A sprung table must be caught when someone presses on it. One such catcher goes under each side. Millimetres from the midpoint between its two fixing holes; x inward to the table's middle, y along the side.
1. Frame seats, facing down: x 1.5 outward to -2.8, |y| 14 to 19.5, ending in pocket walls with 2.1 corner radii.
2. Tapped M2 holes at (0, ±15.8).
3. The table's underside is 0.1 above the seat plane. Its pads begin at x 3.2 and run inward, |y| 11 to 16.
4. Load: 50 N down on one pad.
5. A cover lies 3.6 below the seats; screw heads must clear it.
6. 400 a year.

The 0.1 mm gap is already in the frame, so a flat strip is enough and needs no step. It is laser-cut from 1.5 mm 304 sheet, 37 x 7.2 mm, and spans both seats. It reaches 4.7 mm inward from the screws, which puts 1.5 mm of it under each pad. For this the holes lie 1.1 mm off its centre line.

A press hangs on the nearer screw. With 50 N acting 4 mm from it, over some 5 mm of net width, the strip sees about 110 MPa, roughly half of yield.

Corners of 2.5 mm radius clear the pocket's 2.1 mm ones. The holes are 2.2 mm, countersunk to 3.2 mm for small-head screws, so nothing stands out toward the cover.

The model, in build123d:

```python
"""Stop strip. Its outer face, the one toward the cover, is up. The origin is the middle of the strip,
1.1 mm inward of the midpoint between the holes, and x runs outward, against the brief's."""

from build123d import *

TOP_T = 1.5
BOTTOM_HOLE = 2.2
BOTTOM_CSK = 3.2
STOP_W = 7.2
STOP_L = 37
STOP_R = 2.5
STOP_X = 24.6
STOP_PITCH = 31.6
STOP_HOLE_X = 25.7
STOP_HOLES = [(STOP_HOLE_X - STOP_X, side * STOP_PITCH / 2) for side in (-1, 1)]

with BuildPart() as strip:
    with BuildSketch():
        RectangleRounded(STOP_W, STOP_L, STOP_R)
    extrude(amount=TOP_T)
    with Locations([(x, y, TOP_T) for x, y in STOP_HOLES]):
        CounterSinkHole(BOTTOM_HOLE / 2, BOTTOM_CSK / 2, counter_sink_angle=90)

result = strip.part
```
